This is the ring that glows round the push button on a desk robot's chest. All depths are in mm forward of the body's centre plane.

The ring fills a round opening in the body shell, 22.3 in diameter at the back and 22.5 at the front. The shell's face there is at 39, and the inside of its wall beside the opening is just over 34. The button is 19.1 in diameter and slides 1 mm inward. A switch returns it with 2 N.

Four lugs on the button, 1.4 thick, must come to rest against the back of the ring at 32.4. They stand left and right of the centre line and begin 5.9 above and below the middle. The ring must also keep the button from turning, pressed or not. Eight LEDs shine forward from a board at 28.2. We need 3,000 a year.

The ring has to carry light from back to front and guide a sliding button, so it is moulded in polycarbonate, which is clear and tough. It is 22.2 mm outside with a 19.5 mm bore. That leaves 0.2 mm round the button and a wall of about 1.35 mm for the light.

The back face lies at 32.4 mm, where the button's lugs stop. Two teeth, left and right, run 1.8 mm further back between the lugs, with 0.5 mm to spare above and below. With the button pressed 1 mm they still overlap the lugs, so it cannot turn.

Two ears reach 2 mm past the ring behind the shell's wall, so the switch's 2 N cannot push the ring out through the front. Glue holds it the other way. Bore and teeth all draw straight back, so the tool needs no slides.

The model, in CadQuery:

```python
"""Chest light guide."""

import cadquery as cq

DRAFT = 0.6
CHEST_Y = -39
CHEST_D = 22.2
BUTTON_D = 19.1


def turned(profile):
    """A solid of revolution about z, from (radius, height) corners."""
    return cq.Workplane("XZ").polyline(profile).close().revolve(360, (0, 0, 0), (0, 1, 0))


GUIDE_BACK = 32.4  # the chest light guide and the button have z toward the viewer, from the body's middle

r, bore = CHEST_D / 2, BUTTON_D / 2 + 0.2

# two teeth between the button's lugs keep it from turning
teeth = turned([
    (bore + 0.07, GUIDE_BACK),
    (r + 0.02, GUIDE_BACK),
    (r - 0.02, GUIDE_BACK - 1.8),
    (bore + 0.11, GUIDE_BACK - 1.8),
]).intersect(
    cq.Workplane("XY", origin=(0, 0, GUIDE_BACK - 1.8)).rect(24, 10.8).extrude(1.8, taper=-DRAFT)
)

ring = turned([
    (bore, -CHEST_Y + 0.1),
    (r - 0.3, -CHEST_Y + 0.1),
    (r - 0.05, -CHEST_Y - 0.2),
    (r + 0.02, GUIDE_BACK),
    (bore + 0.07, GUIDE_BACK),
])

# ears that stop behind the wall
ears = (
    cq.Workplane("XY", origin=(0, 0, GUIDE_BACK))
    .pushPoints([(r + 0.75, 0), (-r - 0.75, 0)])
    .box(2.5, 5, 1.6, centered=(True, True, False))
)

result = ring.union(teeth).union(ears)
```
